Down the middle of a cargo drone's battery bay run busbars, fuses and circuit boards, at up to 101 V. Soldiers change the packs on both sides of them. This part keeps fingers and drips off. Datum: middle of the bay's floor.

- The lane between the packs' holders is 111 mm wide. End walls stand at x = ±315.
- Posts with M4 threads end 100 mm above the floor, at x = ±288, y = ±46. Wiring rises to about 90 mm.
- Two busbars leave on the left between x = 180 and 226, up to 29 mm high. On the right they leave between x = -180 and -226. Their capped terminals stand right outside the lane's cover, with gaps of at most 9 mm beside them.
- Cables leave on the left at x = 210 and 268, and on the right at x = -210, up to 75 mm high.
- It must lift off without unplugging anything, and must not feed a fire.

120 a year.

Lifting off over connected cables settles the shape: a channel, open below, whose openings all run out through the lower edge. It is 612 mm long and 110 mm wide outside, which leaves 0.5 mm to the packs' holders on each side.

The material is flame-retardant polycarbonate, 1 mm thick. It insulates, and it takes a knock from a pack. It is cut flat, and both skirts are bent hot over a form with a 3 mm inside radius. At 120 a year this needs no mould.

The skirts end 4 mm above the floor, so water can drain beneath. On each side a notch 54 mm wide and 31 mm high passes the busbars, close above the upper one; the capped terminals outside block it to fingers. The two cable slots are 10 mm wide, too narrow for a finger, and reach 80 mm high. The one at x = -268 stays empty, and lets the cover go on either way round. Four 5.5 mm holes over M4 threads allow for the posts' lean.

CAD program (build123d, mm):

```python
"""Keel cover. Stays on when the packs are changed, and keeps fingers and rain off the busbars, fuses and boards.

z = 0 lies 92 mm above the bay's floor."""

from build123d import *

CLEAR = {3: 3.4, 4: 4.5, 5: 5.5, 6: 6.6, 8: 9}  # ISO 273 medium
FLOOR = -92
PLUS_X = 190
MINUS_X = 216
COVER_SIZE, COVER_T, COVER_R, COVER_POST, COVER_PITCH = (612, 108, 96), 1, 3, 100, (576, 92)
COVER_NOTCH, COVER_SLOT, COVER_SLOT_X = (54, -61), (10, -12), (210, 268)  # width and top; a finger passes neither, as the busbars' terminals block the notch
CUT = Mode.SUBTRACT


def corners(x, y):
    return [(x, y), (x, -y), (-x, -y), (-x, y)]


def above(points, z):
    return [Pos(x, y, z) for x, y in points]


COVER_POSTS = corners(COVER_PITCH[0] / 2, COVER_PITCH[1] / 2)


def pierce(places, d, reach=6):
    """A hole through the sheets at each place."""
    with Locations(*places):
        Cylinder(d / 2, 2 * reach, mode=CUT)


def outline(points, radii=()):
    """A polygon with a radius at each corner, 0 for none."""
    turn = sum(a[0] * b[1] - b[0] * a[1] for a, b in zip(points, [*points[1:], points[0]]))
    with BuildSketch(mode=Mode.PRIVATE) as shape:
        Polygon(*(points if turn > 0 else points[::-1]), align=None)
        for point, r in zip(points, radii):
            if r:
                fillet(shape.vertices().sort_by_distance((*point, 0))[0], r)
    return shape.sketch


def bent_section(line, t, radii):
    """The section of a sheet that lies to the left of a line, with these inside radii at its bends."""
    ways = [(Vector(b) - Vector(a)).normalized() for a, b in zip(line, line[1:])]
    lefts = [Vector(-w.Y, w.X) for w in ways]
    mitres = [lefts[0], *[(a + b) / (1 + a.dot(b)) for a, b in zip(lefts, lefts[1:])], lefts[-1]]
    back = [(x + t * m.X, y + t * m.Y) for (x, y), m in zip(line, mitres)]
    to_left = [a.cross(b).Z > 0 for a, b in zip(ways, ways[1:])]
    near = [r + t * left for r, left in zip(radii, to_left)]
    far = [r + t * (not left) for r, left in zip(radii, to_left)]
    return outline([*line, *back[::-1]], [0, *near, 0, 0, *far[::-1], 0])


(long, wide, high), top = COVER_SIZE, FLOOR + COVER_POST
section = bent_section([(-wide / 2, top - high), (-wide / 2, top), (wide / 2, top), (wide / 2, top - high)], COVER_T, [COVER_R] * 2)
with BuildPart() as cover:
    extrude(Plane.YZ * section, long / 2, both=True)
    for s in (1, -1):
        with BuildSketch(Plane.XZ.offset(-s * wide / 2)):
            for x, (gap, z) in [((PLUS_X + MINUS_X) / 2, COVER_NOTCH), *[(x, COVER_SLOT) for x in COVER_SLOT_X]]:
                with Locations((s * x, FLOOR)):
                    RectangleRounded(gap, 2 * (z - FLOOR), 3)
        extrude(amount=2 * COVER_T, both=True, mode=CUT)
    pierce(above(COVER_POSTS, top), CLEAR[5])

result = cover.part
```
